Please draw the rear cover of an electronics column on a driverless truck. The column is 300 mm wide and stands from z = 725 to 1,570 above the floor. Its rear opening is 240 mm wide, between two flat lips that reach outward to the column's corners and hold M5 threads at y = ±134.

Behind it sit computers and a converter that give off about 50 W, with no fan. A battery box in front rises to z = 825 and blocks any tool below that. The door carries a bow handle (two M4 screws, 56 mm apart, upright, centred at y = -100, z = 956) and an aerial with an M8 stud at y = -100, z = 1,272. The fitter takes it off perhaps twice a year. Indoors, dry, light dust. 100 a year.

A door opened twice a year doesn't need hinges. It is a flat 2 mm S235 panel, 284 x 827 mm, that laps over both lips and is held by six M5 screws. I put the lowest pair at z = 855, 30 mm above the raised battery box, so a driver always reaches them. The others are at 1,190 and 1,535.

The 50 W has to leave by draught alone. Two groups of five slots, each slot 110 x 5 mm, sit at z = 900 and 1,470. Each group opens about 2,700 mm², and the 570 mm between them lets warm air rise out at the top and draw cool air in below. Slots 5 mm wide also keep fingers out.

Holes for the handle and aerial are cut in the same pass. With no bends, the panel goes from the laser straight to powder coating.

CAD program (CadQuery, mm):

```python
"""Column door."""

import cadquery as cq


def grid(us, vs): return [(u, v) for u in us for v in vs]


def pair(v, about=0): return (about - v, about + v)


CLEAR = {3: 3.4, 4: 4.5, 5: 5.5, 6: 6.6, 8: 9, 10: 11, 12: 13.5, 16: 17.5}  # ISO 273 medium
THIN = 2
BOX_TOP = 825
PANEL_Y = 142
DOOR_Z = (735, 1562)
DOOR_SCREWS = grid(pair(134), (BOX_TOP + 30, 1190, 1535))
AERIAL_AT = (-100, 1272)
HANDLE_AT = (-100, 956)
HANDLE_SPAN = 56

result = (
    cq.Workplane("YZ")
    .pushPoints([(0, sum(DOOR_Z) / 2)])
    .rect(2 * PANEL_Y, DOOR_Z[1] - DOOR_Z[0])
    .extrude(THIN)
    .edges("|X")
    .fillet(5)
    .pushPoints(DOOR_SCREWS)
    .circle(CLEAR[5] / 2)
    .cutThruAll()
    .pushPoints(grid([HANDLE_AT[0]], pair(HANDLE_SPAN / 2, HANDLE_AT[1])))
    .circle(CLEAR[4] / 2)
    .cutThruAll()
    .pushPoints([AERIAL_AT])
    .circle(8.4 / 2)
    .cutThruAll()
    .pushPoints([(0, v + 14 * i) for v in (900, 1470) for i in range(-2, 3)])  # vents
    .slot2D(110, 5)
    .cutThruAll()
)
```
